A gripper hangs on a 10 mm rod between two plates, and a clamp ties the rod to each plate. Datum: the rod's axis on the plate's face, x along the line of the foot screws.

- The rod is 9.98 mm in diameter and passes right through. It must slide freely until it is locked.
- Two M5 x 14 screws at x = ±16 mm hold the clamp to the plate, with washers 1.6 mm thick. They need at least 6 mm of thread in the plate.
- Four vertical paths, 8.5 mm wide and centred at (±11.1, ±11.1) mm, stay free for the robot's screws, also past any screw head.
- A jam puts 6.7 N m of bending and 3.3 N m of twist on the rod. The rod's end is also keyed in the plate.
- Height at most 12 mm. Quantity: 2,000 a year.

A slit clamp locks the rod without marking it and lets it slide when slack. The bore is reamed to 10 mm in an 18 mm boss, which leaves a 4 mm wall. The boss is 10 mm high, to give the rod a long hold against bending.

A 1 mm slit runs out through a 12 mm lug, where an M4 screw pinches it 11 mm from the axis. At 2 N m it pulls 2 / (0.2 x 0.004) = 2,500 N. Its head is sunk to a seat 2.5 mm from the middle, so it ends at x = 6.5 mm. The nearest screw path begins at 6.9 mm; an unsunk head would block it.

The foot is 5 mm thick, so an M5 x 14 has 14 - 1.6 - 5 = 7.4 mm left for the plate. Its flanks taper from the boss to 7.2 mm at the ends and keep clear of the other paths.

It is milled from 6061 flat bar and anodised.

The model, in FreeCAD:

```python
"""Rod clamp."""

import math
import FreeCAD as App
import Part
from FreeCAD import Vector

PLATE_EDGE = 0.3
CLAMP_PCD = 32
ROD_D = 10
CLAMP_L, CLAMP_END_W, CLAMP_FOOT, CLAMP_H, CLAMP_BOSS_D = 41, 7.2, 5, 10, 18
LUG_W, LUG_ROOT_R, PINCH_Y, SLIT_W = 12, 3.3, 11, 1
PINCH_SEAT_X, PINCH_SEAT_D = 2.5, 7.5  # the pinch screw is sunk, so that the robot's screws pass it
M4_CLEAR = 4.5
M5_CLEAR = 5.5


def corner_arcs(corners):
    """For each corner (x, y, radius) of a closed outline: where its arc starts, its middle and its end."""
    arcs = []
    for k, (x, y, radius) in enumerate(corners):
        at = Vector(x, y, 0)
        back, on = ((Vector(c[0], c[1], 0) - at).normalize() for c in (corners[k - 1], corners[(k + 1) % len(corners)]))
        half = math.acos(back.dot(on)) / 2
        run = radius / math.tan(half)
        arcs.append((at + back * run, at + (back + on).normalize() * (radius * (1 / math.sin(half) - 1)), at + on * run))
    return arcs


def rounded_outline(corners):
    """A face from corners (x, y, radius)."""
    arcs, edges = corner_arcs(corners), []
    for before, (start, middle, end) in zip(arcs[-1:] + arcs, arcs):
        if (start - before[2]).Length > 1e-6:
            edges.append(Part.LineSegment(before[2], start).toShape())
        if (end - start).Length > 1e-6:
            edges.append(Part.Arc(start, middle, end).toShape())
    return Part.Face(Part.Wire(edges))


def lug_corners(root):
    x, tip = LUG_W / 2, PINCH_Y + CLAMP_H / 2
    return [(x, root, LUG_ROOT_R), (x, tip, 0), (-x, tip, 0), (-x, root, LUG_ROOT_R)]


def clamp_foot_corners():
    """The foot's flanks run from its ends as tangents to the boss."""
    x, y, r = CLAMP_L / 2, CLAMP_END_W / 2, CLAMP_BOSS_D / 2
    apex = r / math.sin(math.atan2(y, x) + math.acos(r / math.hypot(x, y)))
    return [(x, -y, 0), (x, y, 0), *lug_corners(apex - (apex - y) * LUG_W / CLAMP_L), (-x, y, 0), (-x, -y, 0), (0, -apex, r)]


def clamp_boss_corners():
    """The boss runs into the lug by two fillets."""
    r = CLAMP_BOSS_D / 2
    blend = math.acos((LUG_W / 2 + LUG_ROOT_R) / (r + LUG_ROOT_R))
    root = (r + LUG_ROOT_R) * math.sin(blend) - LUG_ROOT_R * math.tan(blend / 2)
    return [(r, -r, r), (r, r * math.tan(blend / 2), r), *lug_corners(root), (-r, r * math.tan(blend / 2), r), (-r, -r, r)]


foot = rounded_outline(clamp_foot_corners()).extrude(Vector(0, 0, CLAMP_FOOT))
boss = rounded_outline(clamp_boss_corners()).extrude(Vector(0, 0, CLAMP_H))
clamp = foot.fuse(boss).removeSplitter()

# The lug's end is round about the pinch screw
lug_end = Part.makeBox(2 * LUG_W, CLAMP_H, 2 * CLAMP_H, Vector(-LUG_W, PINCH_Y, -CLAMP_H / 2))
lug_round = Part.makeCylinder(CLAMP_H / 2, 2 * LUG_W, Vector(-LUG_W, PINCH_Y, CLAMP_H / 2), Vector(1, 0, 0))
clamp = clamp.cut(lug_end.cut(lug_round))

# Rod bore, chamfered at both ends
rod_r = ROD_D / 2
clamp = clamp.cut(Part.makeCylinder(rod_r, CLAMP_H))
clamp = clamp.cut(Part.makeCone(rod_r + PLATE_EDGE, rod_r, PLATE_EDGE))
clamp = clamp.cut(Part.makeCone(rod_r, rod_r + PLATE_EDGE, PLATE_EDGE, Vector(0, 0, CLAMP_H - PLATE_EDGE)))

for x in (-CLAMP_PCD / 2, CLAMP_PCD / 2):
    clamp = clamp.cut(Part.makeCylinder(M5_CLEAR / 2, CLAMP_H, Vector(x, 0, 0)))

seat = Vector(PINCH_SEAT_X, PINCH_Y, CLAMP_H / 2)
clamp = clamp.cut(Part.makeCylinder(4 / 2, LUG_W, seat, Vector(-1, 0, 0)))  # M4 beyond the slit
clamp = clamp.cut(Part.makeCylinder(M4_CLEAR / 2, PINCH_SEAT_X, seat, Vector(-1, 0, 0)))
clamp = clamp.cut(Part.makeCylinder(PINCH_SEAT_D / 2, CLAMP_L, seat, Vector(1, 0, 0)))

clamp = clamp.cut(Part.makeBox(SLIT_W, CLAMP_L, CLAMP_H, Vector(-SLIT_W / 2, 0, 0)))

result = clamp.removeSplitter()
Part.show(result)
```
